Two housing plates are screwed to a cylinder at one end and carry a pair of jaws at the other. Between the two, one post has to keep them at their distance and tie them together.

The plates' inner faces are 19.6 mm apart. At the jaws two pivot pins, screwed to both plates 14.2 mm from the post's axis, hold them at the same distance. The jaws have 0.15 mm of end play between the plates. A countersunk M4 screw comes through each plate on the post's axis and reaches 7.1 mm past the inner face. Each is tightened to 1.5 N m.

Moving parts pass close by: the jaws' tails come within 6.8 mm of the post's axis, and a crosshead within 8 mm. A knock on a jaw tip can push one plate outward with 200 N. Expect plastic dust and some damp, and plan for 5,000 a year.

The pivot pins set the jaws' end play, but a short post would bend the plates inward beside them and use some of it up. So the post is cut to 19.6 mm, the same as the plates' spacing at the cylinder, and held within 0.05 mm, a third of that play. Everything else is light duty. Free-cutting steel turns and taps well, and nickel plating keeps rust away.

I make it a plain cylinder 8 mm across. That leaves 2 mm of wall round the M4 threads and 2.8 mm to the jaws' tails.

The core hole is drilled right through and tapped 8.5 mm deep from each end. The screws reach 7.1 mm, so they tighten on their heads and never run out of thread, and they do not meet in the middle. Both ends are chamfered by 0.3 mm and are alike, so the post cannot be fitted the wrong way round.

The model, in CadQuery:

```python
"""Spacer post."""

import cadquery as cq

M4 = 4
M4_CORE = 3.3
LEAD = 0.3  # chamfer of the outer edge at both ends
NECK_H = 19.6
POST_D = 8
POST_THREAD = 8.5

post = (
    cq.Workplane("XY")
    .cylinder(NECK_H, POST_D / 2)
    .faces("|Z")
    .edges()
    .chamfer(LEAD)
    .faces(">Z")
    .workplane()
    .hole(M4_CORE)
    .faces(">Z")
    .workplane()
    .hole(M4, POST_THREAD)
    .faces("<Z")
    .workplane()
    .hole(M4, POST_THREAD)
)

result = post
```
